The electrics bay of a transfer cart is shut by a ribbed steel cover of about 41 kg, which a hoist lifts off for service. This part gives the hoist's eye bolt its thread.

- Eye bolt: M10, with 17 mm of thread.
- The cover is 6 mm S235 plate; its hole is cut to suit the part.
- Load: the whole cover on one eye, 400 N, upward or slanting.
- A loose deck sheet lies on the cover, so nothing may stand above the plate.
- Rain gets under that sheet; none may pass through into the bay.
- Below the plate there is 70 mm of height, and 134 mm between the ribs.
- Two per cart, 100 a year.

Six millimetres of plate is too thin for a 17 mm eye-bolt thread, so the thread needs a boss. I turn it from S235 bar, which welds readily to the cover.

The boss is 28 mm long. Its top 6 mm is a 22 mm pilot that fills the plate's thickness and ends flush. Below it the body is 30 mm across. The 4 mm shoulder bears against the plate's underside, so the hoist pulls the boss into the plate and does not hang the load on the weld alone.

The M10 thread is blind and 18 mm deep. It takes the full thread of the eye bolt, and the steel left below it keeps water out. Both ends have a 1 mm chamfer.

The part in OpenSCAD (millimetres):

```openscad
// Cover boss.

$fn = 96;

DECK_T = 6;
EYE_BOSS_D = 30;
EYE_BOSS_PILOT = 22;
EYE_BOSS_L = 28;
EYE_THREAD = 10;
EYE_DEEP = 18;
CHAMFER = 1;

eps = 0.01;

module turned_boss(d, pilot, length) {
    rotate_extrude()
        polygon([
            [0, 0],
            [d / 2 - CHAMFER, 0],
            [d / 2, CHAMFER],
            [d / 2, length - DECK_T],
            [pilot / 2, length - DECK_T],
            [pilot / 2, length - CHAMFER],
            [pilot / 2 - CHAMFER, length],
            [0, length]
        ]);
}

difference() {
    turned_boss(EYE_BOSS_D, EYE_BOSS_PILOT, EYE_BOSS_L);
    translate([0, 0, EYE_BOSS_L - EYE_DEEP])
        cylinder(d = EYE_THREAD, h = EYE_DEEP + eps);
}
```
